Below the tilting face of a robot's head an opening appears that fingers could enter, and this part must keep it shut from 6 degrees down to 84 up, moved by the face alone. From the tilt axis (y rear, z up), the face is 35.6 mm wide with a flat chin 14.2 below, and each side has a slot 2.6 wide, parallel to the chin and 6 below the axis, running back from y -33.2 and reaching in to x ±15.8. The face's two bearings on the tilt axis, 11.6 across, stand out as far as the cheeks. Fixed 2 mm steel pins stand in both cheeks at y -9, z 8, with the cheeks' faces at x ±19.6; the head's inner radius is 43, its floor is at z -19.2, and two ties with tops at z -18 leave y -16 to 11 free. Two face screws at x ±12.6, z -9 must be reached through the part, from the rear and with the face level; 60,000 a year, no grease.

The part needs a guide at the face and a pivot of its own, so I make it a piece of drum on the steel pins, 140 degrees long and 1.1 mm thick. Acetal slides dry on steel and on the face.

The radius is 26.2 mm. At its lowest the drum is at z = -18.2, 1 mm above the floor and between the ties.

Side plates fill the gap between face and cheeks, with 0.3 mm left at the cheeks. Each carries a 2.4 mm crank pin, 20 mm from the pivot, that runs in the face's slot. With these levers 90 degrees of tilt turn the drum by about 144, so that its edge keeps up with the chin.

The drum's outer corners pass close under the head's shell when the face looks up. A 0.8 mm chamfer raises their clearance from about 0.2 to 0.5 mm.

Two slots of 8.4 x 4.4 mm let a screwdriver through to the face's screws.

The part in build123d (millimetres):

```python
"""Visor."""

import functools
import math
from build123d import *

X = Vector(1, 0, 0)
SIDES = (1, -1)
FAR = 200  # longer than any piece
DRAFT, DEEP_DRAFT = 1, 0.6
GAP = 0.1  # seam between two mouldings
PLAY = 0.25  # on the diameter of a moulded bearing
CHIN_SCREWS = [(s * 12.6, -9) for s in SIDES]
VISOR_R = 26.2
VISOR_T = 1.1
VISOR_SPAN = 140
VISOR_EDGE = 0.8
VISOR_IN, VISOR_OUT, VISOR_RIM_R, VISOR_HUB_R = 18.1, 19.3, 19.5, 2.6  # its two side plates
CRANK_R = 20
CRANK_D = 2.4
CRANK_TIP = 16.3
DOWEL_D = 2
DRIVER_WAY = (8.4, 4.4, 1.8)


def tan(degrees):
    return math.tan(math.radians(degrees))


def polar(r, degrees):
    return r * math.cos(math.radians(degrees)), r * math.sin(math.radians(degrees))


def pins(spots, way, d, length, draft=DRAFT, mode=Mode.ADD):
    """Round bosses from each spot along way, d across at the spot and narrowing by the draft."""
    with Locations(*[Plane(spot, z_dir=way) for spot in spots]):
        foot = (Align.CENTER, Align.CENTER, Align.MIN)
        if draft:
            Cone(d / 2, d / 2 - length * tan(draft), length, align=foot, mode=mode)
        else:
            Cylinder(d / 2, length, align=foot, mode=mode)


def holes(spots, way, d, length, draft=0):
    pins(spots, way, d, length, draft, Mode.SUBTRACT)


def block(x, y, z, mode=Mode.ADD):
    """A box between two values on each axis."""
    with Locations((sum(x) / 2, sum(y) / 2, sum(z) / 2)):
        Box(abs(x[1] - x[0]), abs(y[1] - y[0]), abs(z[1] - z[0]), mode=mode)


def outline(*corners, mode=Mode.ADD):
    """A polygon in the sketch at hand."""
    turn = sum(a[0] * b[1] - a[1] * b[0] for a, b in zip(corners, corners[1:] + corners[:1]))
    Polygon(*(corners if turn > 0 else corners[::-1]), align=None, mode=mode)


def both(*corners):
    """The right half of an outline, completed by its mirror image."""
    return (*corners, *[(-u, v) for u, v in corners[::-1]])


ALL = (-FAR, FAR)


def visor_width(half, lean=0):
    """The room between two faces that stand half from the middle at the visor's crown and lean outward from there."""
    with BuildPart() as room:
        with BuildSketch(Plane.XZ):
            outline(*both((half, -VISOR_R - 1), (half + (FAR + VISOR_R) * tan(lean), FAR)))
        extrude(amount=FAR, both=True)
    return room.part


@functools.cache
def make_visor():
    """A drum about x, its crown downward and its two pins toward -y. The face's slots lead the pins, so its edge follows the chin.

    The origin is the drum's own pivot, at y -9, z 8 from the tilt axis. With the face level the part sits turned about x, its pins 44 degrees lower than drawn.
    """
    start, hub, crank = -90 - VISOR_SPAN / 2, (0, 0), (-CRANK_R, 0)
    with BuildPart() as visor:
        with BuildSketch(Plane.YZ) as side:
            Circle(VISOR_R)
            Circle(VISOR_RIM_R, mode=Mode.SUBTRACT)
            outline(hub, polar(FAR, start), polar(FAR, -90), polar(FAR, start + VISOR_SPAN), mode=Mode.INTERSECT)
            with Locations((-CRANK_R / 2, 0)):
                SlotCenterToCenter(CRANK_R, 2 * VISOR_HUB_R)
            outline(hub, (-CRANK_R - VISOR_HUB_R, 0), polar(VISOR_R, start), polar(VISOR_RIM_R, start + 12))
        extrude(amount=VISOR_OUT, both=True)
        chamfer(visor.edges().filter_by(GeomType.CIRCLE).filter_by(lambda e: abs(e.radius - VISOR_R) < 0.01), VISOR_EDGE)
        with BuildPart(mode=Mode.SUBTRACT):
            pins([(-FAR / 2, 0, 0)], X, 2 * (VISOR_R - VISOR_T), FAR, 0)
            block(ALL, ALL, (polar(VISOR_R, start)[1] + GAP, FAR))
            add(visor_width(VISOR_IN - GAP, DEEP_DRAFT), mode=Mode.INTERSECT)
        holes([(-VISOR_OUT, *hub)], X, DOWEL_D + PLAY, 2 * VISOR_OUT)
        for s in SIDES:
            # the mould reaches each pin through a notch in the drum, and a driver each chin screw through a slot
            with BuildPart(mode=Mode.SUBTRACT):
                block((s * (CRANK_TIP - 0.3), s * FAR), (-FAR, -CRANK_R + CRANK_D / 2 + 0.3), (-FAR, 0))
                add(visor_width(VISOR_IN - GAP, DEEP_DRAFT), mode=Mode.INTERSECT)
            pins([(s * CRANK_TIP, *crank)], s * X, CRANK_D, VISOR_OUT - CRANK_TIP - GAP, 0)
        with BuildSketch(Plane.XY.offset(-VISOR_R)):
            with Locations(*[(x, DRIVER_WAY[2]) for x, _ in CHIN_SCREWS]):
                SlotOverall(*DRIVER_WAY[:2], rotation=90)
        extrude(amount=2 * VISOR_T, mode=Mode.SUBTRACT)
    return visor.part


result = make_visor()
```
